- Carries one rail of a ceiling robot's moving bridge. Heights count from its underside, sideways distances from its middle.
- It lies on a side beam 76.2 mm wide, between end plates 3,448 mm apart. Joining plates on the room side take M8 screws 38.1 mm up.
- The rail, 3,240 mm long, stands 76.2 mm up and 19.05 mm towards the room, with M5 screws every 180 mm into tapped strips.
- A toothed belt 25 mm wide runs 19.05 mm away from the room. Its return run lies 19.6 to 22.1 mm up and must pass freely over the whole length.
- Load: 1,130 N on four rail carriages within 610 mm.
- Our M8 slot nuts fit 8.2 mm slots on a 38.1 mm grid.
- Six a year, indoors.

The return run lies within the beam's own height, so the beam has to be hollow and the belt must run through it. I take a slotted profile 76.2 mm square with 3.2 mm walls, in 6063-T6. It has two slots on top, one over the rail's line and one over the belt's, and one in each side at 38.1 mm for the joining plates. Nothing is screwed on from below, so there are none underneath. There are no screw cores inside either, as one in the lower half would stand in the belt's way. The belt then clears the floor by 16.4 mm, the side wall by 3.3 mm and the wall of the side slot above it by 4.3 mm.

The rail's tapped strips lie in the top slot, so the beam needs no drilling. It is sawn to 3,448 mm, at most 1 mm under and never over, so that it goes between the end plates, from stock that comes anodised.

The model, in OpenSCAD:

```openscad
// Belt beam. z runs along it from one end, and y looks up; the origin is the middle of its section, 38.1 mm above the underside.

$fn = 96;
eps = 0.01;

GRID = 38.1;
PROFILE_WALL = 3.2;
SLOT_W = 8.2;
SLOT_LIP = 3.5;
SLOT_ROOM = 17;
SLOT_DEEP = 11.5;
CORNER_R = 2;

// in cells of the grid, with the places of the slots
WIDE = 2;
HIGH = 2;
TOP = [-0.5, 0.5];
SIDES = [0];

FRAME_X = [-1920, 1528];

w = WIDE * GRID;
h = HIGH * GRID;

function both(half) = concat(half, [for (i = [len(half) - 1 : -1 : 0]) [-half[i][0], half[i][1]]]);

// Puts its children at each slot, with y pointing into the beam.
module at_slots() {
    for (k = TOP)
        translate([k * GRID, h / 2]) rotate(180) children();
    for (k = SIDES, s = [-1, 1])
        translate([s * w / 2, k * GRID]) rotate(s * 90) children();
}

module slot() {
    polygon(both([
        [SLOT_W / 2, -eps],
        [SLOT_W / 2, SLOT_LIP],
        [SLOT_ROOM / 2, SLOT_LIP],
        [SLOT_ROOM / 2, SLOT_DEEP - 4],
        [SLOT_ROOM / 2 - 4, SLOT_DEEP]
    ]));
}

module boss() {
    t = PROFILE_WALL;
    polygon(both([
        [SLOT_ROOM / 2 + t, 0],
        [SLOT_ROOM / 2 + t, SLOT_DEEP - 2.5],
        [SLOT_ROOM / 2 - 2.5, SLOT_DEEP + t]
    ]));
}

module room() {
    difference() {
        square([w - 2 * PROFILE_WALL, h - 2 * PROFILE_WALL], center = true);
        at_slots() boss();
    }
}

module profile_face() {
    difference() {
        offset(r = CORNER_R)
            square([w - 2 * CORNER_R, h - 2 * CORNER_R], center = true);
        room();
        at_slots() slot();
    }
}

module beam(length) {
    linear_extrude(height = length) profile_face();
}

beam(FRAME_X[1] - FRAME_X[0]);
```
